Behind the roll axis of a welding robot, two 7 mm motor leads wind and unwind as the axis turns ±155°. They need a place to do it, clear of the belt pulley just in front. 800 a year.

Datum is the elbow's machined rear face, on the roll axis. The pulley spins up to 12 mm in front of it; the cover's inside is 33.5 behind it and leaves 84 mm of radius, but only 74.5 at its screw bosses, at 5°, 62°, 118°, 175° and 330°. The leads wind round a drum of 17.5 mm radius near the axis, coming from a tube of Ø45 that ends 6 mm in front of the face. A motor's flat side stands 56 mm from the axis at 237°, and moves 1.5 mm either way. M4 threads are at radius 76.5, at 100°, 150° and 348°. The leads end in two angled sockets, 18 mm across, at radius 73, 310° and 286°, each held by two M3 screws 10 mm apart. The unit must lift off for belt changes.

Floor, ring, neck, legs and socket shelf would be a lot of milling, but they mould as one acetal piece in a plain two-plate tool that parts under the floor. Acetal also lets the leads slide. The floor is 2.5 mm thick. The ring thins with its draft from 2.5 to 1.9 mm at the top, the legs' walls are 2 mm, and the neck's grow from 2.5 mm at the front to 3.5 under the floor.

The floor lies 15.5 mm behind the datum, which leaves 18 mm to the cover: room for two 7 mm leads side by side. The ring round them has an inner radius of 61.5. Centred on the axis it would run 8 mm into the motor, so I set it off by 10 mm, which leaves 2 mm, or 0.5 with the motor moved in. On the far side it then clears the cover's boss at 62° by 0.9 mm.

A neck reaches forward round the tube, to 3 mm behind the pulley, and keeps the leads off it. Its bore widens from 48 to 65 mm, so they rise gently. The ring is open from 279° to 351°, seen from its own middle, where the leads go to their sockets. Three hollow legs take the M4 screws.

The part in CadQuery (millimetres):

```python
"""Lead tray.

The origin lies on the elbow's own axis, J3, and +X points to the rear. The datum, the elbow's machined rear face, is at x = -96; the roll axis, J4, is at y = 0, z = 200.
Angles run from +Y toward +Z, anticlockwise as seen from behind. J5 and J6 are the wrist axes whose motors the two leads feed.
"""

import math
import cadquery as cq

ELBOW_OFFSET = 200  # J3 to the line of J4
DRAFT, LEAST_DRAFT = math.tan(math.radians(1.5)), math.tan(math.radians(1.05))
CLEARANCE = {3: 3.4, 4: 4.5, 5: 5.5, 6: 6.6, 8: 9, 10: 11, 12: 13.5, 16: 18}


def polar(r, angle, centre=(0, 0)):
    return centre[0] + r * math.cos(math.radians(angle)), centre[1] + r * math.sin(math.radians(angle))


def corners(circles, inset=0.0):
    """For each of the circles (u, v, r), taken anticlockwise: its radius and the angles at which the outline meets and leaves it."""
    normals = [math.degrees(math.atan2(b[1] - a[1], b[0] - a[0]) - math.acos((a[2] - b[2]) / math.dist(a[:2], b[:2]))) for a, b in zip(circles, (*circles[1:], circles[0]))]
    turns = [(normals[k] - normals[k - 1]) % 360 for k in range(len(circles))]
    return [(c[:2], c[2] - inset, normals[k - 1], normals[k - 1] + turns[k]) for k, c in enumerate(circles)]


def outline(h, circles, inset=0.0):
    """The wire of arcs and tangents round circles (y, z, r) at level h."""
    arcs = [[polar(r, a, centre) for a in (a0, (a0 + a1) / 2, a1)] for centre, r, a0, a1 in corners(circles, inset)]
    wire = cq.Workplane("YZ", origin=(h, 0, 0)).moveTo(*arcs[0][0])
    for arc, after in zip(arcs, arcs[1:] + arcs[:1]):
        wire = wire.threePointArc(arc[1], arc[2]).lineTo(*after[0])
    return wire.close()


def prism(circles, h0, h1):
    return outline(h0, circles).extrude(h1 - h0)


def spun(profile, centre):
    """A body of revolution along X from corners (diameter, level)."""
    return (
        cq.Workplane("XY", origin=(0, *centre))
        .polyline([(h, d / 2) for d, h in profile])
        .close()
        .revolve(360, (0, 0, 0), (1, 0, 0))
    )


J4_BELT_ANGLE = 237  # at which the motor lies, seen from the reducer
J4_AXIS = (0, ELBOW_OFFSET)
ELBOW_BACK = -96
ELBOW_COVER_BACK = -58
COVER_WALL = 4.5
TRAY_WALL = 2.5
TRAY_SCREW_SEAT = ELBOW_BACK + TRAY_WALL
TRAY_SCREW_SPOTS = [polar(76.5, a, J4_AXIS) for a in (100, 150, 348)]
J4_TUBE = (45, ELBOW_BACK - 6)
WRIST_LEAD = 7
LEAD_SOCKETS = tuple(polar(73, angle, J4_AXIS) for angle in (310, 286))  # of J5 and J6: they stand on the lead tray, and their threads pass the cover
TRAY_FLOOR, TRAY_TOP = ELBOW_BACK + 15.5, ELBOW_COVER_BACK - COVER_WALL - 1.5
TRAY_RING = (*polar(10, J4_BELT_ANGLE - 180, J4_AXIS), 61.5)  # set off from the motor: y, z, inner radius
TRAY_GAP, TRAY_NECK = (282, 348), ((J4_TUBE[0] + 3, J4_TUBE[1] - 3), (64, TRAY_FLOOR))  # angles about the ring's middle, between which the leads leave it; the neck's bore and level at its two ends, of which the rear one flares from 62 to 65 through the floor
TRAY_SHELF = ((TRAY_RING[0] + 8, TRAY_RING[1] - 22, 38), *[(*spot, 10) for spot in LEAD_SOCKETS[::-1]])
TRAY_RADIUS = TRAY_RING[2] - WRIST_LEAD / 2 - 1  # of a lead that lies against the ring
LEAVING = [math.degrees(math.atan2(z - TRAY_RING[1], y - TRAY_RING[0]) + math.acos(TRAY_RADIUS / math.dist((y, z), TRAY_RING[:2]))) for y, z in LEAD_SOCKETS]  # where each leaves it for its socket
SOCKET_SCREW_SPOTS = [polar(v, angle, spot) for spot, angle in zip(LEAD_SOCKETS, LEAVING) for v in (-5, 5)]

under, (y, z, r), ((small, front), (wide, _)) = TRAY_FLOOR - TRAY_WALL, TRAY_RING, TRAY_NECK
lean = LEAST_DRAFT * (TRAY_TOP - TRAY_FLOOR)

tray = spun([(0, under), (2 * (r + TRAY_WALL), under), (2 * (r + TRAY_WALL - lean), TRAY_TOP), (2 * (r + lean), TRAY_TOP), (2 * r, TRAY_FLOOR), (0, TRAY_FLOOR)], (y, z))

gap = ((y, z, 4), *[(*polar(2 * r, angle, (y, z)), 4) for angle in TRAY_GAP])
gap_top = TRAY_TOP + 1
tray = tray.cut(
    cq.Solid.makeLoft(
        [outline(TRAY_FLOOR, gap, DRAFT * (gap_top - TRAY_FLOOR)).val(), outline(gap_top, gap).val()],
        True,
    )
)

tray = tray.union(prism(TRAY_SHELF, under, TRAY_FLOOR))
tray = tray.union(spun([(0, front), (small + 2 * TRAY_WALL, front), (wide + 2 * TRAY_WALL, under), (0, under)], J4_AXIS))
tray = tray.cut(spun([(0, front), (small, front), (wide - 2, under), (wide + 1, TRAY_FLOOR), (0, TRAY_FLOOR)], J4_AXIS))

for spot in TRAY_SCREW_SPOTS:  # hollow legs
    root = polar(r - 8, math.degrees(math.atan2(spot[1] - z, spot[0] - y)), (y, z))
    tray = (
        tray.union(prism(((*spot, 6.2), (*root, 9)), under, TRAY_FLOOR))
        .union(spun([(0, ELBOW_BACK), (11.6, ELBOW_BACK), (12.2, under), (0, under)], spot))
        .cut(spun([(0, TRAY_SCREW_SEAT), (7.6, TRAY_SCREW_SEAT), (8.2, TRAY_FLOOR), (0, TRAY_FLOOR)], spot))
    )

for level, spots, d in ((TRAY_SCREW_SEAT, TRAY_SCREW_SPOTS, 4), (TRAY_FLOOR, SOCKET_SCREW_SPOTS, 3)):
    tray = tray.cut(
        cq.Workplane("YZ", origin=(level, 0, 0))
        .pushPoints(spots)
        .circle(CLEARANCE[d] / 2)
        .extrude(-(TRAY_WALL + 0.5))
    )

result = tray
```
